- Shows the maker's name on the side of a powder-coated control cabinet.
- Sits on a flat wall of 1.5 mm steel sheet, 322 mm wide. Datum: a point on the wall's vertical middle line, 461 mm above the cabinet's underside.
- Free height: from 41 mm below the datum, where air louvres end, to 47 mm above it, at the roof. On the left a radio handset, parked on the wall by its magnets, reaches up to 35 mm below the datum.
- Held by four 4 mm blind rivets at (±79, 20) and (±72, -20) from the datum.
- Must stay legible in a welding shop, and have no corners that catch sleeves or cloths.
- Carries no load.
- 150 a year.

Nothing loads this plate, so the sheet only has to stay flat, resist rust and look tidy. Aluminium 5052-H32, 1.5 mm thick, does that; it is stiff enough not to ripple between rivets. Laser cutting gives any outline without a tool, which suits 150 a year, and paint gives the ground colour.

Paint alone would leave the plate blank, and it would miss its one purpose. So the maker's name is laser-engraved through the cured paint to the bare aluminium, where wiping can't take it off. It stands in capitals 25 mm high, at most 130 mm wide overall and centred on the datum, which keeps it about 6 mm clear of the nearest rivet heads. The engraving takes off only paint, so the program notes it but doesn't draw it.

The rivets stand wider apart at the top than at the bottom, so the outline follows them: 176 mm wide above, 158 below, with straight slanting sides. That leaves about 8 mm from each rivet's centre to the side. The top edge bows up 9 mm and the bottom edge down 4 mm, which gives the name more height in the middle. The whole plate is then 67 mm high and stays clear of louvres, handset and roof.

All four corners are rounded to 2 mm so that nothing catches. The rivet holes are 4.1 mm.

The part in build123d (millimetres):

```python
"""Cabinet name plate. The maker's name, 25 high and at most 130 wide about the origin, is laser-engraved through the cured paint."""

from build123d import *

PLATE_T, RIVET_HOLE = 1.5, 4.1
CABINET_PLATE = dict(top=176, bottom=158, height=54, crown=9, belly=4, rivets=((79, 20), (72, -20)))
CUT = Mode.SUBTRACT


def plate_rivets(plate):
    return [(side * x, y) for x, y in plate["rivets"] for side in (-1, 1)]


plate = CABINET_PLATE

top, bottom, half = plate["top"] / 2, plate["bottom"] / 2, plate["height"] / 2
with BuildPart() as sign:
    with BuildSketch() as outline:
        with BuildLine():
            ThreePointArc((-top, half), (0, half + plate["crown"]), (top, half))
            Line((top, half), (bottom, -half))
            ThreePointArc((bottom, -half), (0, -half - plate["belly"]), (-bottom, -half))
            Line((-bottom, -half), (-top, half))
        make_face()
        fillet(outline.vertices(), 2)
        with Locations(*plate_rivets(plate)):
            Circle(RIVET_HOLE / 2, mode=CUT)
    extrude(amount=PLATE_T)

result = sign.part
```
